The tail of a towed model hull must close the flow smoothly round the support that enters from behind, and must never touch it. Yearly need: two.

Datum: the fairing's front edge, positive aft.
- Hull diameter there is 114.3 mm. A spigot of 103.85 mm reaches 16 mm in, with eight M4 threads at 9, first at 22.5°.
- The support is a 34 mm round bar on the axis. Under load it moves sideways by about 0.4 mm against the hull, plus the force balance's own flexing.
- A foam float will be cut to the inside and bonded in from the front.
- Length available: 280 mm.
- The inside floods, and must fill and drain in four roll positions, a quarter turn apart.
- Side load from the water is about 20 N. Fresh water.

A long, thin, curved shell would waste most of a solid bar and need deep boring. Printed in PA12, standing on its mouth, it needs neither tool nor support. Paint smooths the surface.

The outside falls on an arc of 1,100 mm radius to a 12° slope, gentle enough to help the flow stay attached, then turns in on a 30 mm radius. It is 246 mm long and ends at 43.6 mm diameter. The 40 mm opening leaves 3 mm round the bar, several times its calculated movement.

The wall is 3 mm over most of the length. At the front a 104.4 mm socket slips over the spigot and leaves about 5 mm of wall for eight countersunk screws.

Vents lie at 52 mm, one at each quarter turn: 9 mm holes at top and bottom, 5 mm at the sides.

CAD program (CadQuery, mm):

```python
"""Tail fairing."""

from math import cos, radians, sin, sqrt
import cadquery as cq


def spaced(count, first=0):
    return [first + k * 360 / count for k in range(count)]


CLEAR = {3: 3.4, 4: 4.5, 5: 5.5, 6: 6.6, 8: 9, 10: 11, 12: 14}
HULL_D = 114.3
HULL_R = HULL_D / 2
SEAL_BORE = 104
SINK_D = 9.6
SCREW_IN = 9
CYLINDER_SCREWS = spaced(8, 22.5)
VENTS = spaced(4, 90)
TAIL_R, TAIL_SLOPE, STERN_R, STERN_SLOPE = 1100, radians(12), 30, radians(53)
TAIL_KNEE = (HULL_R - TAIL_R * (1 - cos(TAIL_SLOPE)), TAIL_R * sin(TAIL_SLOPE))


def stern(slope):
    """Point of the stern arc where the outside has this slope."""
    return (TAIL_KNEE[0] - STERN_R * (cos(TAIL_SLOPE) - cos(slope)), TAIL_KNEE[1] + STERN_R * (sin(slope) - sin(TAIL_SLOPE)))


TAIL_END = stern(STERN_SLOPE)
TAIL_WALL, TAIL_SOCKET, TAIL_OPENING = 3, SEAL_BORE + 0.4, 40
TAIL_VENT_Z, TAIL_VENT_D = 52, 9
SIDE_VENT_D = 5  # vent and drain of the tail when it lies on its side


def tail(z, under=0):
    """Radius of the tail, or of a surface so far under it, at z aft of its front edge."""
    return HULL_R - TAIL_R + sqrt((TAIL_R - under) ** 2 - z**2)


TAIL_SOCKET_L = sqrt((TAIL_R - TAIL_WALL) ** 2 - (TAIL_R - HULL_R + TAIL_SOCKET / 2) ** 2)
SOCKET_CHAMFER = 0.5


def cut_round(body, tool, angles):
    """Cut the tool, which looks outward along +x, at each angle round the axis."""
    for a in angles:
        body = body.cut(tool.rotate((0, 0, 0), (0, 0, 1), a))
    return body


def countersunk(z, wall=8):
    """Tool for a countersunk screw hole, open outward."""
    r, sink_r = CLEAR[4] / 2, SINK_D / 2
    return (
        cq.Workplane("XZ", origin=(tail(z), 0, z))
        .polyline([(-wall, 0), (-wall, r), (r - sink_r, r), (0, sink_r), (wall, sink_r), (wall, 0)])
        .close()
        .revolve(360, (0, 0), (1, 0))
    )


def radial_hole(d, z, depth):
    return cq.Workplane("YZ", origin=(tail(z), 0, z)).circle(d / 2).extrude(depth, both=True)


outer_mid_z = TAIL_KNEE[1] / 2
inner_mid_z = (TAIL_SOCKET_L + TAIL_KNEE[1]) / 2

part = (
    cq.Workplane("XZ")
    .moveTo(HULL_R, 0)
    .threePointArc((tail(outer_mid_z), outer_mid_z), TAIL_KNEE)
    .threePointArc(stern((TAIL_SLOPE + STERN_SLOPE) / 2), TAIL_END)
    .lineTo(TAIL_OPENING / 2, TAIL_END[1])
    .lineTo(TAIL_OPENING / 2, TAIL_END[1] - 4)
    .lineTo(tail(TAIL_KNEE[1], TAIL_WALL), TAIL_KNEE[1])
    .threePointArc((tail(inner_mid_z, TAIL_WALL), inner_mid_z), (TAIL_SOCKET / 2, TAIL_SOCKET_L))
    .lineTo(TAIL_SOCKET / 2, SOCKET_CHAMFER)
    .lineTo(TAIL_SOCKET / 2 + SOCKET_CHAMFER, 0)
    .close()
    .revolve(360, (0, 0), (0, 1))
)
part = cut_round(part, countersunk(SCREW_IN), CYLINDER_SCREWS)
for angles, d in ((VENTS[::2], TAIL_VENT_D), (VENTS[1::2], SIDE_VENT_D)):
    part = cut_round(part, radial_hole(d, TAIL_VENT_Z, 8), angles)

result = part
```
